Seal for the joint between a chain case and the wall it is screwed to, on a machine that works under 20 m of water.
- The joint is a long loop round two centres 246 mm apart. The case's inner wall lies at a radius of 73 mm and the flange's edge at 92 mm.
- Ten M6 screws lie 84 mm from the centre line: four round each end at 60° steps, and one midway along each straight side.
- Both faces are flat steel, 6.35 and 4.76 mm thick, one of them welded and not machined.
- Grease inside, silty water at 2 bar outside.
- The case is opened now and then for a new chain.
- 40 a year.

A welded flange is never quite flat, so I want a soft sheet that takes up a few tenths, not a thin paper one. NBR stands both grease and water.

I choose 1.52 mm sheet. Screwed down to about 1.25 mm it is squeezed by 18%, which seals without pushing the rubber out from under the flange. Much thicker sheet would let the 4.76 mm flange bow between screws up to 123 mm apart.

The gasket fills the whole joint, 19 mm wide. Its screw holes are 6.6 mm and leave 7.7 mm of unbroken rubber on the case's side, so water that creeps in along a screw still has a full land to pass. At 40 a year it is laser-cut from sheet, with no cutting die to buy or store.

CAD program (CadQuery, mm):

```python
"""Case gasket."""

import math
import cadquery as cq

T1 = 1.52
T3 = 3.04
CLEAR = {3: 3.2, 5: 5.5, 6: 6.6, 8: 9, 10: 11, 12: 13.5, 16: 17.5, 20: 22, 24: 26}  # ISO 273 clearance holes
SIDES = (-1, 1)
CASE_SPAN = 246
CASE_R = 76
CASE_FLANGE_R = 92
CASE_SCREW_R = 84


def polar(r, angle):
    return (r * math.cos(math.radians(angle)), r * math.sin(math.radians(angle)))


CASE_SCREWS = [polar(CASE_SCREW_R, a) for a in (90, 150, 210, 270)] + [(CASE_SPAN + polar(CASE_SCREW_R, a)[0], polar(CASE_SCREW_R, a)[1]) for a in (-90, -30, 30, 90)] + [(CASE_SPAN / 2, s * CASE_SCREW_R) for s in SIDES]


def case_plate(r):
    return cq.Workplane("XY").center(CASE_SPAN / 2, 0).slot2D(CASE_SPAN + 2 * r, 2 * r).extrude(T1)


screw_holes = cq.Workplane("XY").pushPoints(CASE_SCREWS).circle(CLEAR[6] / 2).extrude(T1)

gasket = case_plate(CASE_FLANGE_R).cut(case_plate(CASE_R - T3)).cut(screw_holes)

result = gasket
```
